Between a servo motor and the joint reducer of a welding robot, this gear carries the drive across a gap, running in oil at up to 1,240 rpm; 180 are needed a year. It turns on two 6204 ball bearings (20 × 47 × 14 mm), whose inner rings sit on a fixed axle at 0 to 14 and 18 to 32 mm from the axle's shoulder, and the case begins at 35 mm, with a 30 mm spot face for the axle at 36 mm. In the band from 16 to 32 mm it meshes with two of these neighbours, all module 2, 20°, with teeth cut 0.05 mm thin: a 77-tooth wheel at 140 mm centres, a 26-tooth pinion at 89 mm, or a second idler at 126 mm; the tooth force peaks at 840 N in either direction, and the centres may stand 0.1 mm too close.

The centres fix the teeth: 140 − 77 = 63 at module 2, which also suits 89 and 126 mm. Cutting these teeth 0.05 mm thin as well gives 0.10 mm of play per mesh, so the centres can close by 0.10 / (2 × tan 20°) = 0.14 mm before the teeth bind.

An idler's teeth are bent both ways in every turn. At 840 N the root stress is about 840 / (16 × 2 × 0.42) = 63 MPa. 16MnCr5, hobbed and case hardened, takes that and resists wear.

The toothed disc fills the 16 mm band. A hub of 62 mm reaches back to the axle's shoulder, so one bearing sits in the hub and the other inside the disc. The outer rings turn under a fixed load, so their seats are ground to 46.98 mm for a press fit. A 4 mm land, bored 41 mm, keeps the outer rings as far apart as the inner ones.

CAD program (CadQuery, mm):

```python
"""Idler. The axle's shoulder lies at z = 74, and the teeth at the upper end."""

import math
import cadquery as cq

TIGHT = 0.02


def polar(r, angle):
    return r * math.cos(math.radians(angle)), r * math.sin(math.radians(angle))


MODULE = 2
IDLER = 63
BACKLASH = 0.05
GEAR_WIDTH = 16
HUB_START = 74
TEETH = (HUB_START + GEAR_WIDTH, HUB_START + 2 * GEAR_WIDTH)
IDLER_SPACER = 4
B6204 = (20, 47, 14, 28.6)


def involute(plane, module, count, backlash=BACKLASH):
    """Spur teeth of 20 degrees, the first of them on the x axis."""
    pitch, angle = module * count / 2, math.radians(20)
    base, tip, root = pitch * math.cos(angle), pitch + module, pitch - 1.25 * module
    roll = lambda r: math.tan(a := math.acos(min(1, base / r))) - a
    half = lambda r: math.degrees((math.pi * module / 2 - backlash) / (2 * pitch) + roll(pitch) - roll(r))
    start = max(base, root)
    flank = (start + tip) / 2
    wire = plane.moveTo(*polar(start, -half(start)))
    for k in range(count):
        middle, following = 360 * k / count, 360 * (k + 1) / count
        if root < start:
            wire = wire.lineTo(*polar(start, middle - half(start))) if k else wire
        wire = (
            wire.threePointArc(polar(flank, middle - half(flank)), polar(tip, middle - half(tip)))
            .threePointArc(polar(tip, middle), polar(tip, middle + half(tip)))
            .threePointArc(polar(flank, middle + half(flank)), polar(start, middle + half(start)))
        )
        if root < start:
            wire = wire.lineTo(*polar(root, middle + half(start)))
        wire = wire.threePointArc(polar(root, (middle + following) / 2), polar(root, following - half(start)))
    return wire.close()


def seat(d, mouth, floor, lead=0.8):
    """A bore with a lead-in."""
    way = 1 if floor > mouth else -1
    return (
        cq.Workplane("XZ")
        .polyline([(0, mouth), (d / 2 + lead, mouth), (d / 2, mouth + way * lead), (d / 2, floor), (0, floor)])
        .close()
        .revolve(360, (0, 0), (0, 1))
    )


land = HUB_START + B6204[2]
hub = (
    cq.Workplane("XY", origin=(0, 0, HUB_START))
    .circle(62 / 2)
    .extrude(TEETH[1] - HUB_START)
    .faces("<Z")
    .edges()
    .chamfer(0.5)
)
part = involute(cq.Workplane("XY", origin=(0, 0, TEETH[0])), MODULE, IDLER).extrude(GEAR_WIDTH).union(hub)
for mouth, floor in ((HUB_START, land), (TEETH[1], land + IDLER_SPACER)):
    part = part.cut(seat(B6204[1] - TIGHT, mouth, floor, lead=0.5))
bore = cq.Workplane("XY", origin=(0, 0, HUB_START)).circle(41 / 2).extrude(TEETH[1] - HUB_START)

result = part.cut(bore)
```
